A buoy's warning light has to look out over the satellite tracker beside it. Both stand on a 10 mm plate at the masthead. The tracker is 64 mm across and 180 mm high, and its axis is 60 mm from the light's. Design the support under the light. From below, an M8 x 25 screw comes up through the plate; on top sits the lantern, 0.4 kg, 52 mm across and 172 mm high, on an M8 stud 14 mm long. Gusts of 40 m/s and the buoy's motion push on the lantern with about 15 N. Salt spray is constant. One buoy carries one, so 20 are needed a year.

The lantern only has to be lifted clear, and the load is tiny, so a piece of round bar will do: 20 mm of 6061-T6, sawn to length and tapped at both ends.

At 190 mm long it puts the lantern's foot 10 mm above the tracker's top. Beside the tracker it leaves 60 - 32 - 10 = 18 mm for fingers and cable. The push of 15 N acts 276 mm above the plate, which makes 4.1 N m, or about 5 MPa in the bar where it is tapped.

Both M8 threads are 20 mm deep. The screw from below enters 15 mm after passing the plate and the lantern's stud 14 mm, so neither bottoms before its face seats. A tube would need two welded plugs to do the same.

The model, in build123d:

```python
"""Lantern post."""

from build123d import *

PITCH = {2: 0.4, 3: 0.5, 4: 0.7, 5: 0.8, 6: 1, 8: 1.25, 10: 1.5, 12: 1.75, 16: 2, 20: 2.5}
TAP_DRILL = {2: 1.6, 3: 2.5, 4: 3.3, 5: 4.2, 6: 5, 8: 6.8, 10: 8.5, 12: 10.2, 16: 14}
LANTERN_POST = (20, 190)
POST_THREAD = 20
UP, DOWN = (Align.CENTER, Align.CENTER, Align.MIN), (Align.CENTER, Align.CENTER, Align.MAX)


def disc(d, z0, z1, at=(0, 0), mode=Mode.ADD):
    with Locations((*at, min(z0, z1))):
        Cylinder(d / 2, abs(z1 - z0), align=UP, mode=mode)


def bores(places, d, depth):
    """Holes that go down from each place."""
    with Locations(*places):
        Cylinder(d / 2, depth, align=DOWN, mode=Mode.SUBTRACT)


def tapped(places, size, depth, runout=3):
    """Blind threads, drilled some pitches deeper."""
    bores(places, size, depth)
    bores(places, TAP_DRILL[size], depth + runout * PITCH[size])


def rod_ends(length):
    return [Pos(0, 0, length), Rot(180, 0, 0)]


d, length = LANTERN_POST
with BuildPart() as part:
    disc(d, 0, length)
    tapped(rod_ends(length), 8, POST_THREAD)

result = part.part
```
